A belt pulley sits on top of the elbow post in a wafer transfer arm, and this part holds it down and guides the belt's upper edge. The pulley's top face is the datum: in it is a recess 24 mm across and 1.7 mm deep, with clearance holes for three M3 screws on a 13.5 mm circle that go on into the post; the belt's edge runs 0.65 mm below the face, its back at 18.1 mm radius. A cover that turns with the forearm passes 1.3 mm above the face. The screws pull with about 1 kN each, and 200 arms are built a year.

The cover leaves 1.3 mm above the pulley, so the screw heads have to go down into the pulley's recess.

A 23.97 mm spigot, 1.7 mm long, fills the recess and centres the part. Over it lies a rim 0.8 mm thick, which leaves 0.5 mm to the turning cover. Together they make 2.5 mm of metal at the screws. An M3 countersink takes 1.66 mm of that, so the heads lie flush and 0.84 mm of full hole stays under them. The rim alone would be too thin for a countersink.

The rim is 38 mm across and reaches 0.9 mm past the belt's back, so the belt stays on. A 5 mm bore runs through the middle.

I turn it from stainless 303, which is nearly three times as stiff as aluminium, so this thin part bends less under the screws. Then I countersink and passivate it.

CAD program (build123d, mm):

```python
"""Fixed pulley clamp. Draws the pulley down on the post, with the collar and the elbow bearing's inner ring that lie under it; its rim is the forearm belt's upper flange."""

import math
from build123d import *

LEAD = 0.3  # lead-in chamfer
PILOT_PLAY = 0.03  # between a spigot and its seat
CLEARANCE = {2.5: 2.9, 3: 3.4, 4: 4.5, 5: 5.5}
SINK = 2.24  # ISO 10642 head, in thread diameters


def circle_of(d, count, start=0):
    """Evenly spaced places on a circle of diameter d."""
    turns = [math.radians(start + 360 * k / count) for k in range(count)]
    return [(d / 2 * math.cos(t), d / 2 * math.sin(t)) for t in turns]


POST_BORE = 5
POST_TOP_CIRCLE = 13.5
POST_TOP_SCREWS = circle_of(POST_TOP_CIRCLE, 3, 60)
GUIDE_D = 38
GUIDE_T = 0.8
FIXED_RECESS_D = 24
FIXED_RECESS_H = 1.7


def section(*corners):
    """Half the section of a turned piece: corners (diameter, z), or (diameter, z, chamfer)."""
    with BuildSketch(Plane.XZ) as half:
        Polygon(*[(c[0] / 2, c[1]) for c in corners], align=None)
        for d, z, size in (c for c in corners if len(c) == 3):
            chamfer(half.vertices().sort_by_distance((d / 2, z, 0))[0], size)
    return half.sketch


def cutter(corners, up):
    with BuildPart() as tool:
        revolve(section(*[(d, depth if up else -depth) for d, depth in corners]), axis=Axis.Z)
    return tool.part


def countersunk(m, depth, up=False):
    return cutter([(0, 0), (SINK * m, 0), (CLEARANCE[m], (SINK * m - CLEARANCE[m]) / 2), (CLEARANCE[m], depth), (0, depth)], up)


def holes(places, z, tool):
    with Locations(*[(x, y, z) for x, y in places]):
        add(tool, mode=Mode.SUBTRACT)


spigot = FIXED_RECESS_D - PILOT_PLAY
with BuildPart() as clamp:
    revolve(section((POST_BORE, -FIXED_RECESS_H), (spigot, -FIXED_RECESS_H, 2 * LEAD), (spigot, 0), (GUIDE_D, 0, LEAD), (GUIDE_D, GUIDE_T),
                    (POST_BORE, GUIDE_T)), axis=Axis.Z)
    holes(POST_TOP_SCREWS, GUIDE_T, countersunk(3, GUIDE_T + FIXED_RECESS_H))

result = clamp.part
```
